Sixteen million of these a year join a network wire to a circuit board, eight in each jack.

Take the board's rear face as datum. The board is 1.6 mm thick with a 1.0 mm plated hole for each terminal, at 3.1 mm pitch. Solder is not available at this stage, because the board's other joints are already made. The terminal stands square to the board inside a plastic tower, which guides it and leaves room 2.7 mm wide, narrowing to 2.16 over the last 5 mm, and 10.95 mm high. Across the strip's thickness the room tapers to 0.44 mm at its top. On the board's far side the pin has 1.1 mm before it meets the housing.

The wire is solid copper, 0.40 to 0.57 mm, with its insulation still on. It arrives from the free end, driven by an impact tool with up to 150 N, and comes to rest with its centre 8.8 mm from the board. The terminal must get through the insulation and hold the copper tightly for years indoors, at -10 to +60 °C, carrying 1.5 A.

A slit narrower than the copper does the stripping and the gripping in one stroke. Mine is 0.31 mm wide against 0.40 mm for the thinnest wire, and a V 1.2 mm wide at the tip leads the wire in and parts the insulation. The slit is 5 mm long, so the wire rests 2.9 mm from its root, where the tines are stiff. The slit's root is round to spare the metal there.

At the other end, an eye makes the pin a spring. It measures 1.16 mm across its corners in the 1.0 mm hole, so it grips without solder. Shoulders 2.6 mm wide stand on the board and take the blow: 150 / (2 x 0.8 x 0.38) = 250 MPa on the pad.

Phosphor bronze strip, 0.38 mm thick, gives the spring, and tin plating the joint. The pin's 0.30 mm² carries 1.5 A at 5 A/mm². The part is a flat blank from a progressive die, with no bends, which suits this volume.

The model, in FreeCAD:

```python
"""Wire terminal. Origin: the middle of the shoulder that stands on the board."""

import FreeCAD as App
import Part
from FreeCAD import Vector

TAIL_OUT = 0.8
BOARD_T = 1.6
BLADE_T, BLADE_W, BLADE_TIP_W, BLADE_L = 0.38, 2.6, 1.8, 10.9
SLIT_W, SLIT_L, ENTRY_W, ENTRY_L = 0.31, 5, 1.2, 0.9  # the wire seats 2.9 from the root, where the tines are stiff enough to bare the thinnest copper
NECK_W, EYE_W, EYE_FROM, EYE_TO, PIN_TIP_W = 0.8, 1.1, 0.4, 1.3, 0.4  # compliant press-fit pin, 0.16 over its hole across the corners
TERMINAL_EDGE = [(PIN_TIP_W / 2, -BOARD_T - TAIL_OUT), (EYE_W / 2, -EYE_TO), (EYE_W / 2, -EYE_FROM), (NECK_W / 2, 0),
                 (BLADE_W / 2, 0), (BLADE_W / 2, BLADE_L - SLIT_L), (BLADE_TIP_W / 2, BLADE_L)]


def both_sides(half):
    """The corners of an outline that is symmetric about x = 0."""
    return [*half, *[(-x, y) for x, y in reversed(half)]]


def plate(corners, thickness):
    """A flat plate with its mid-plane at z = 0."""
    points = [Vector(x, y, -thickness / 2) for x, y in corners]
    return Part.Face(Part.makePolygon(points + points[:1])).extrude(Vector(0, 0, thickness))


def slot(y_from, y_to):
    """A cutter of width SLIT_W along y, with its end arcs centred at y_from and y_to."""
    r, z = SLIT_W / 2, -BLADE_T
    a, b = Vector(r, y_from, z), Vector(r, y_to, z)
    c, d = Vector(-r, y_to, z), Vector(-r, y_from, z)
    outline = Part.Wire([
        Part.LineSegment(a, b).toShape(),
        Part.Arc(b, Vector(0, y_to + r, z), c).toShape(),
        Part.LineSegment(c, d).toShape(),
        Part.Arc(d, Vector(0, y_from - r, z), a).toShape(),
    ])
    return Part.Face(outline).extrude(Vector(0, 0, 2 * BLADE_T))


terminal = plate(both_sides(TERMINAL_EDGE), BLADE_T)

# Eye that makes the pin a spring in its plated hole
eye = slot(-EYE_TO, -EYE_FROM)

# Slit that bites the copper, and the V that parts the insulation
slit = slot(BLADE_L - SLIT_L + SLIT_W / 2, BLADE_L + SLIT_L - SLIT_W / 2)
entry = plate(both_sides([(SLIT_W / 2, BLADE_L - ENTRY_L), (ENTRY_W / 2, BLADE_L)]), 2 * BLADE_T)

result = terminal.cut(eye).cut(slit).cut(entry).removeSplitter()
Part.show(result)
```
